Two three-pole breakers face each other in a switchboard row, and blow hot arc gas from their line ends during a short circuit. A part between them must keep the phases' gas apart and let it out only to the back. Measure from the middle of the gap and from the plane of the breakers' backs.

- The ends stand 60 mm apart; rows repeat every 139.7 mm.
- Each end has grooves, 2.7 mm wide and 2.8 mm deep, 23 and 68.4 mm to both sides of the middle.
- Each cover has three eaves that project 3 mm into the gap, starting 52 mm forward. They are 41.3 mm wide, at 0 and ±46 mm, and leave the grooves free.
- Coated copper straps, 28 mm wide, cross the gap at 0 and ±46 mm. Their fronts lie in the plane of the backs; they are up to 10 mm thick and may reach 105 °C.
- A cover plate 95 mm forward needs two 3.5 mm tapping screws, at ±23 mm.
- No tool should be needed to fix the part; 5,000 a year.

Four fins make three pockets, one for each phase. They are tongued 2.5 mm into the breakers' grooves and reach 13.5 mm behind their backs, past the thickest straps. A shelf 52 mm forward closes the pockets toward the front. It lies under the eaves, so the gas has only the way back.

The breakers themselves hold the part. Behind their backs the fins run on 8 mm under each base as feet, and can't come forward once the breakers are screwed down. Saddles on the two inner fins drop between the straps, 16.4 mm wide in gaps of 18, and centre the piece.

A 24 mm wide bridge at the front joins the fins and carries two bosses for the plate's screws, with pilot holes 14 mm deep.

I mould it in flame-retardant, glass-filled PBT, which stands the straps' heat. The mould opens from breaker to breaker, and a slide at the front draws the two core pins of the pilot holes. The fins are 2.5 mm thick in the middle and taper toward both ends, so they enter the grooves easily.

The part in FreeCAD (millimetres):

```python
"""Large barrier."""

import FreeCAD as App
import Part
from FreeCAD import Vector
from math import radians, tan

UNIT = 1.375 * 25.4  # mounting unit X
BARRIER_WALL, BARRIER_R, BARRIER_PILOT, BRIDGE_W, LEAST_DRAFT = 2.5, 0.8, 14, 24, 0.6
FIN_TONGUE, FIN_FOOT, FIN_BACK, FIN_SADDLE = 2.5, 8, 13.5, 12  # a fin reaches so far into a breaker's end, under its back and behind it; the length of its seat on the straps
STRAP_T = 5
SHOULDER_Z = 95
PARTING_Z = 52
LAP_PLAY = 0.2
COAT_RELIEF = 0.5  # over the branch straps' epoxy
LINE_END = -105

# The large breaker
units = 4  # row height in mounting units
handle_x = 135  # from the board's centre line
centre_screw = (23, 3.5)  # Y and thread of the row plate's middle screws
pitch = 46
strap_w = 28

walls = (-pitch / 2, pitch / 2)
fin_end = (units * UNIT - BARRIER_WALL) / 2 - LAP_PLAY
fins = (-fin_end, *walls, fin_end)

BOTH = (-1, 1)
X_DIR = Vector(1, 0, 0)


def outline(corners, inset, x):
    """Start, centre and end of the round at each corner of an outline, inset at x."""
    points = [Vector(x, c[0], c[1]) for c in corners]
    rounds = []
    for i, corner in enumerate(corners):
        before = (points[i] - points[i - 1]).normalize()
        after = (points[(i + 1) % len(points)] - points[i]).normalize()
        point = points[i] + X_DIR.cross(before + after) * inset
        radius = corner[2] + inset if len(corner) == 3 else 0
        rounds.append((point - before * radius, point + (after - before) * radius, point + after * radius))
    return rounds


def across(corners, length, draft):
    """Extrudes an outline evenly to both sides of the YZ plane, with draft.

    The corners (y, z) or, for rounded inner ones, (y, z, radius) are square and run anticlockwise.
    """
    middle = outline(corners, 0, 0)
    faces = []
    for s in BOTH:
        end = outline(corners, length / 2 * tan(radians(draft)), s * length / 2)
        edges = []
        for i, corner in enumerate(corners):
            following = (i + 1) % len(corners)
            centre, near = middle[i][1:]
            far_start, far_centre, far = end[i]
            if len(corner) == 3:
                faces.append(Part.makeLine(near, far).revolve(centre, X_DIR, 90))
                bulge = (far_start + far - far_centre * 2).normalize() * (far - far_centre).Length
                edges.append(Part.Arc(far_start, far_centre + bulge, far).toShape())
            near_next, far_next = middle[following][0], end[following][0]
            faces.append(Part.Face(Part.makePolygon([near, near_next, far_next, far, near])))
            edges.append(Part.makeLine(far, far_next))
        faces.append(Part.Face(Part.Wire(edges)))
    return Part.Solid(Part.Shell(faces))


def posts(spots, d, z, draft=0):
    """Round bosses or holes down along Z, d across at z[0]."""
    height = z[0] - z[1]
    far = d - 2 * height * tan(radians(draft))
    if draft:
        return [Part.makeCone(far / 2, d / 2, height, Vector(x, y, z[1])) for x, y in spots]
    return [Part.makeCylinder(d / 2, height, Vector(x, y, z[1])) for x, y in spots]


between, gap, w, r, (screw_y, screw) = 2 * (handle_x + LINE_END), pitch - strap_w, BARRIER_WALL, BARRIER_R, centre_screw
bosses, foot, lip, seat = [(0, s * screw_y) for s in BOTH], gap / 2 - r, gap / 2 + 3, 2 * COAT_RELIEF
saddle = [(w / 2, -STRAP_T), (w / 2, seat, r), (foot - w, seat, r), (foot - w, -STRAP_T), (foot, -STRAP_T), (foot, seat), (lip, seat), (lip, seat + w), (w / 2, seat + w, r), (w / 2, 3 * w)]


def deck(top):
    """A wall from end fin to end fin, blended into the fins under it."""
    low, high = fins[0] - w / 2, fins[-1] + w / 2
    corners = [(low, top), (low, top - 2 * w)]
    for a, b in zip(fins, fins[1:]):
        corners += [(a + w / 2, top - 2 * w), (a + w / 2, top - w, r), (b - w / 2, top - w, r), (b - w / 2, top - 2 * w)]
    return corners + [(high, top - 2 * w), (high, top)]


pieces = []
for (z0, z1), reach in (((-FIN_BACK, SHOULDER_Z), FIN_TONGUE), ((-FIN_BACK, 0), FIN_FOOT)):
    for y in fins:
        fin = [(y - w / 2, z0), (y + w / 2, z0), (y + w / 2, z1), (y - w / 2, z1)]
        pieces.append(across(fin, between + 2 * reach, LEAST_DRAFT))
for y in walls:
    pieces.append(across([(y + s * u, *rest) for s in BOTH for u, *rest in saddle[::s]], FIN_SADDLE, LEAST_DRAFT))
pieces.append(across(deck(PARTING_Z), between - 2 * LAP_PLAY, LEAST_DRAFT))
pieces.append(across(deck(SHOULDER_Z), BRIDGE_W, LEAST_DRAFT))
pieces += posts(bosses, 2.2 * screw, (SHOULDER_Z - w / 2, SHOULDER_Z - BARRIER_PILOT - 1))
pieces += posts(bosses, 2.2 * screw, (SHOULDER_Z - BARRIER_PILOT - 1, SHOULDER_Z - BARRIER_PILOT - 2), draft=70)

piece = pieces[0].multiFuse(pieces[1:]).removeSplitter()
for hole in posts(bosses, 0.8 * screw, (SHOULDER_Z, SHOULDER_Z - BARRIER_PILOT), LEAST_DRAFT):
    piece = piece.cut(hole)

result = piece.removeSplitter()
Part.show(result)
```
